- Outermost floor wire on the left of a dish basket. It also forms a strip of the front and back walls, and two rubber feet hang on it.
- Datum: basket's front edge (y 0) and sink floor (z 0), in mm; the wire lies in the plane x −130.2.
- It rests on cross wires whose tops are at z 16. Those next to the feet are 2.5 thick, at y 30, 51.7, 310.5 and 332.2.
- Two loops pass outside its ends. In this plane their inner faces are at y 4.9 and 392 (z 121), and y 11.4 and 385.7 (z 49). The upper loop's top, z 123, is the limit.
- The feet are centred at y 40.85 and 321.35, 17 across and 13.5 high. Each needs steel reaching deep inside to keep it upright, with at least 3 mm of rubber below.
- Load: 27 N per foot on average, 54 N if the basket rocks, brought in by the cross wires next to the foot. The basket's walls carry the span between the feet.
- Dishwasher, 75 °C.
- 20,000 a year.

The feet could sit on separate pegs, but the wire can reach into them itself. At each foot it dips in a narrow U, 12.5 mm deep, with sides at 88 degrees. The steel ends 3.25 mm above the sole.

Drawn stainless 304 of 2.5 mm is enough. With 54 N midway between two cross wires, the stress is 54 × 21.7 / 4 / 1.53 = 191 MPa, against a yield of 450 MPa.

The U's bottom has a centre-line radius of 3.75 mm, so the inside radius equals one wire diameter. That strains the outer fibre by 33 percent, the hardest bend here, and needs a trial with each batch. The shoulders have a 5 mm radius and end 8.9 mm from the foot's centre. The cross wires at 10.85 mm therefore still meet a straight run, which resistance welding needs.

A CNC bender forms the dips along with the two 9 mm wall bends. The legs lean out about 5 degrees to meet both loops, and their tips are rounded.

The part in CadQuery (millimetres):

```python
"""Long wire A. Here its plane is x 0, and z 0 is the centre line of its floor run, 17 mm above the sink floor; y counts from the basket's front edge."""

from math import cos, radians, sqrt, tan
import cadquery as cq

LENGTH, WIDTH, HEIGHT = 435, 321, 123
FRAME_D, WIRE_D = 4, 2.5      # loops and heavy cross wires; all other wires
LOOP_SETDOWN = 0.28           # the uprights sink this far into the loops at each weld, and are bent for it
LEAN = 5                      # walls, degrees outward
BEND_R = 9                    # floor to wall, on the centre line
TRIM, TIP_R = 0.3, 0.5        # the tips stand this far above the rim for welding; then they are ground level with it and rounded
RIM_Z, RING_Z, FLOOR_Z = HEIGHT - FRAME_D / 2, 49, 17      # centre lines; the floor is the long wires'
RING_INSET = (RIM_Z - RING_Z) * tan(radians(LEAN))
PITCH = 21.7
FIRST_Y, HEAVY_GAP, OPENING = 30, 26, 120
LONG_ROW = "ABCDEDCBIJKLM"      # left to right; the bulge is centred on E, so B, C and D are each used twice
LONG_X = [(i - len(LONG_ROW) // 2) * PITCH for i in range(len(LONG_ROW))]
FRONT_Y = [FIRST_Y + i * PITCH for i in range(5)]
HEAVY_Y = [FRONT_Y[-1] + HEAVY_GAP + i * OPENING for i in range(2)]
BACK_Y = [HEAVY_Y[1] + HEAVY_GAP + i * PITCH for i in range(3)]
SIDE_X, NOSE_Y, CORNER_R = (WIDTH - FRAME_D) / 2, FRAME_D / 2, 36
BULGE_R = 118
BULGE_X, BULGE_Y = LONG_X[LONG_ROW.index("E")], LENGTH - FRAME_D / 2 - BULGE_R
DIP_Y = [FRONT_Y[0] + PITCH / 2, BACK_Y[-1] - PITCH / 2]
DIP_DEPTH, DIP_ANGLE, DIP_R = 12.5, 88, 1.5 * WIRE_D      # a U that reaches deep into the foot and keeps it upright
SHOULDER_R = 2 * WIRE_D


def bent(corners):
    """Centre line of a wire through corners (u, v, bend radius); its two ends have no radius."""
    points = [cq.Vector(c[0], c[1], 0) for c in corners]
    line = cq.Workplane("YZ").moveTo(*corners[0][:2])
    for before, corner, after, (_, _, r) in zip(points, points[1:], points[2:], corners[1:-1]):
        u, v = (corner - before).normalized(), (after - corner).normalized()
        half_turn = u.getAngle(v) / 2
        start = corner - u * (r * tan(half_turn))
        middle = corner + (v - u).normalized() * (r / cos(half_turn) - r)
        end = corner + v * (r * tan(half_turn))
        line = line.lineTo(start.x, start.y).threePointArc((middle.x, middle.y), (end.x, end.y))
    return line.lineTo(*corners[-1][:2]).wire().val()


def crossings(x, inset, inside):
    """Where a long wire at x meets the front left corner and the bulge of the bowl, this far inside the loop."""
    corner_x, corner_y = CORNER_R - SIDE_X, NOSE_Y + CORNER_R
    near = corner_y - sqrt((CORNER_R - inset - inside) ** 2 - (x - corner_x) ** 2)
    far = BULGE_Y - inset + sqrt((BULGE_R - inside) ** 2 - (x - BULGE_X) ** 2)
    return near, far


def dip(y):
    """Corners of a U whose rounded bottom lies DIP_DEPTH under the floor."""
    apex = DIP_DEPTH + DIP_R * (1 / cos(radians(DIP_ANGLE)) - 1)
    half = apex / tan(radians(DIP_ANGLE))
    return [(y - half, 0, SHOULDER_R), (y, -apex, DIP_R), (y + half, 0, SHOULDER_R)]


def leg(at_rim, at_ring, floor_z):
    """Untrimmed tip and floor corner of the upright that passes rim and ring at these places."""
    slope, tip_z = (at_rim - at_ring) / (RIM_Z - RING_Z), HEIGHT + TRIM
    return [(at_rim + slope * (tip_z - RIM_Z), tip_z - floor_z), (at_rim - slope * (RIM_Z - floor_z), 0, BEND_R)]


def span(x, d, floor_z, dips=()):
    """A U along the long wire at x, whose legs sink into both loops by the set-down."""
    inside = ((FRAME_D + d) / 2 - LOOP_SETDOWN) / cos(radians(LEAN))
    near, far = zip(*[crossings(x, inset, inside) for inset in (0, RING_INSET)])
    return bent([*leg(*near, floor_z), *dips, *leg(*far, floor_z)[::-1]])


def wire(path, d, tip_z):
    start = cq.Plane(origin=path.startPoint(), xDir=(1, 0, 0), normal=path.tangentAt(0))
    above = cq.Workplane("XY", origin=(0, 0, tip_z)).rect(2 * d, 2 * LENGTH).extrude(2 * d)
    return (
        cq.Workplane(start)
        .circle(d / 2)
        .sweep(path)
        .cut(above)
        .faces(">Z")
        .edges()
        .fillet(TIP_R)
    )


dips = [corner for y in DIP_Y for corner in dip(y)]

result = wire(span(LONG_X[LONG_ROW.index("A")], WIRE_D, FLOOR_Z, dips), WIRE_D, HEIGHT - FLOOR_Z)
```
